Beside its arm a robot carries a tool on a flat bar, and this part fixes the bar to the end of the elbow's shaft. Measure from the shaft's axis, and outward from the spacer that the part butts against.
- Shaft: 25 mm, ending at 53 mm. An 8 mm key, 40 mm long, lies on its rear side, centred at 28 mm, its top 15.5 mm from the axis.
- Bar: its rear face stands 25 mm ahead of the axis. Two M10 × 40 screws come through its 20 mm thickness, 21 mm above and below the axis, at 11 mm.
- The tool kicks rearward with 450 N, suddenly, at 226 mm out and 100 mm below the axis.
- A microphone with a 9 mm long M6 stud hangs 30 mm below the axis, 12 mm behind it, at 15 mm.
- Leave two M5 threads on the outer side for accessories.
- It must come off for transport; 25 a year.

Threads on four sides and a keyed bore make this a milled block. It is 50 × 60 × 30 mm, with the bar's face 25 mm ahead of the bore.

The kick twists it with 45 N m. I double that because it comes suddenly, which puts 7.2 kN on the key. A 46 mm boss lengthens the bore to 52 mm, so the whole key bears, at 75 MPa. The 30 mm block alone would nearly double that.

The bar also pries over the block's outer edge: 450 N × 196 mm over 19 mm, doubled again, pulls the two M10 screws with 9.3 kN together. They get 20 mm of thread and pass the bore with 3.5 mm of metal between. For these threads I choose 7075.

An M6 screw from the rear bears on the key and holds the clamp on the shaft. Undo it, and the outrigger slides off.

CAD program (FreeCAD, mm):

```python
"""Outrigger clamp. Its keyway lies toward +x, the rear; +y is down."""

import FreeCAD as App
import Part
from FreeCAD import Vector

PITCH = {3: 0.5, 4: 0.7, 5: 0.8, 6: 1, 8: 1.25, 10: 1.5}  # ISO 261 coarse threads
TAP_DRILL = {3: 2.5, 4: 3.3, 5: 4.2, 6: 5, 8: 6.8, 10: 8.5}
SIDES = (1, -1)
ELBOW_D = 25
CLAMP_X, CLAMP_W, CLAMP_HALF, CLAMP_H, CLAMP_R, CLAMP_BOSS = 146, 30, 25, 30, 3, (46, 52)
ELBOW_KEY = (8, 40, 7)
ELBOW_KEYWAY_R = ELBOW_D / 2 + 3.3
ACCESSORY_SCREWS = [(s * 19, s * 24) for s in SIDES]
BAR_SCREWS = [(157, s * 21) for s in SIDES]
MIC_Y = -12


def tapped(d, depth):
    """A blind tapped hole under z = 0: the drill goes three pitches past the thread."""
    r, floor = TAP_DRILL[d] / 2, -depth - 3 * PITCH[d]
    thread = Part.makeCylinder(d / 2, depth, Vector(0, 0, -depth))
    drill = Part.makeCylinder(r, -depth - floor, Vector(0, 0, floor))
    tip = Part.makeCone(0, r, 0.6 * r, Vector(0, 0, floor - 0.6 * r))
    return thread.multiFuse([drill, tip])


def facing(at, way):
    """A place at a point, with its z along way."""
    return App.Placement(at, App.Rotation(Vector(0, 0, 1), way))


X = Vector(1, 0, 0)
Y = Vector(0, 1, 0)

clamp = Part.makeBox(2 * CLAMP_HALF, 2 * CLAMP_H, CLAMP_W, Vector(-CLAMP_HALF, -CLAMP_H, 0))
clamp = clamp.makeFillet(CLAMP_R, [e for e in clamp.Edges if e.BoundBox.ZLength > CLAMP_W / 2])
clamp = clamp.fuse(Part.makeCylinder(CLAMP_BOSS[0] / 2, CLAMP_BOSS[1])).removeSplitter()

bore = Part.makeCylinder(ELBOW_D / 2, CLAMP_BOSS[1])
keyway = Part.makeBox(ELBOW_KEYWAY_R, ELBOW_KEY[0], CLAMP_BOSS[1], Vector(0, -ELBOW_KEY[0] / 2, 0))
clamp = clamp.cut(bore.fuse(keyway).removeSplitter())
clamp = clamp.cut(Part.makeCylinder(6 / 2, CLAMP_HALF, Vector(ELBOW_KEYWAY_R, 0, CLAMP_W / 2), X))

for x, z in BAR_SCREWS:
    place = facing(Vector(-CLAMP_HALF, z, x - CLAMP_X), -X)
    clamp = clamp.cut(tapped(10, 23).transformed(place.toMatrix()))
place = facing(Vector(-MIC_Y, CLAMP_H, CLAMP_W / 2), Y)
clamp = clamp.cut(tapped(6, 11).transformed(place.toMatrix()))
for x, y in ACCESSORY_SCREWS:
    clamp = clamp.cut(tapped(5, 10).translated(Vector(x, y, CLAMP_W)))

result = clamp.removeSplitter()
Part.show(result)
```
